A rod props a table's lid open. Its upper end is a hook that must be pivoted under the lid; this piece provides the pivot.

Requirements, with heights measured down from the lid's flat underside:
- the pivot axis is 22 mm down and parallel to the lid;
- the hook is 10 mm round rod, and it turns about 120° in this piece each time the lid is opened;
- two washers on the hook, 20 mm in diameter, stand 3.6 mm apart and keep this piece between them;
- the lid is 22 mm thick wood, which screws must not pierce;
- with the lid shut, a wooden cleat lies 63 mm down;
- the rod pushes with up to 480 N, and pulls with up to 340 N when the lid is forced backwards.

The yearly need is 100, for indoor use.

A folded angle of 3 mm plate fits between the washers with 0.6 mm to spare. It is S235, laser-cut, then bent at right angles with a 3 mm inside radius, one thickness.

The upright lug is 36 mm wide and round-ended, with a 10.5 mm hole for the hook. This leaves nearly 13 mm of steel round the hole and a full face for the washers. It ends 40 mm below the lid, clear of the cleat.

The base has three countersunk holes for 4 mm screws. Two sit 10 mm from the bend, because the pull tries to peel the base off there: 340 N at 14.5 mm gives 4.9 N·m, or about 165 MPa on the 20 mm of full thickness left beside their countersinks. Any closer, and the countersinks would run towards the bend. The third is 34 mm out, in the base's rounded end. Screws 20 mm long stop about 5 mm short of the lid's top face.

CAD program (CadQuery, mm):

```python
"""Stay eye, drawn upside down: the lid's underside is z = 0, and +Z points down from it."""

import cadquery as cq

PLATE_T, BEND_R = 3, 3
EYE_W = 36
EYE_L = 26
EYE_LUG = 16
EYE_D = 10.5
EYE_SCREWS = [(-10, 10), (10, 10), (0, 34)]
CLEARANCE = {3: 3.4, 4: 4.5, 5: 5.5}


def countersink(body, points, screw):
    return (
        body.faces(">Z")
        .workplane(origin=(0, 0, 0))
        .pushPoints(points)
        .cskHole(CLEARANCE[screw], 2 * screw, 90)
    )


def bend(width, thickness, radius, angle):
    """Sheet that lies on z = 0, toward -y, bends up from the X axis."""
    return (
        cq.Workplane("XZ")
        .moveTo(0, thickness / 2)
        .rect(width, thickness)
        .revolve(angle, (0, thickness + radius), (1, thickness + radius))
    )


plate = (
    cq.Workplane("XY")
    .moveTo(0, -EYE_L / 2)
    .rect(EYE_W, EYE_L)
    .extrude(PLATE_T)
    .moveTo(0, -EYE_L)
    .circle(EYE_W / 2)
    .extrude(PLATE_T)
)
plate = countersink(plate, [(x, -y) for x, y in EYE_SCREWS], 4)

lug = (
    cq.Workplane("XZ", origin=(0, BEND_R, PLATE_T + BEND_R + EYE_LUG))
    .moveTo(0, -EYE_LUG / 2)
    .rect(EYE_W, EYE_LUG)
    .extrude(-PLATE_T)
    .moveTo(0, 0)
    .circle(EYE_W / 2)
    .extrude(-PLATE_T)
    .moveTo(0, 0)
    .circle(EYE_D / 2)
    .cutBlind(-PLATE_T)
)

result = plate.union(bend(EYE_W, PLATE_T, BEND_R, 90)).union(lug)
```
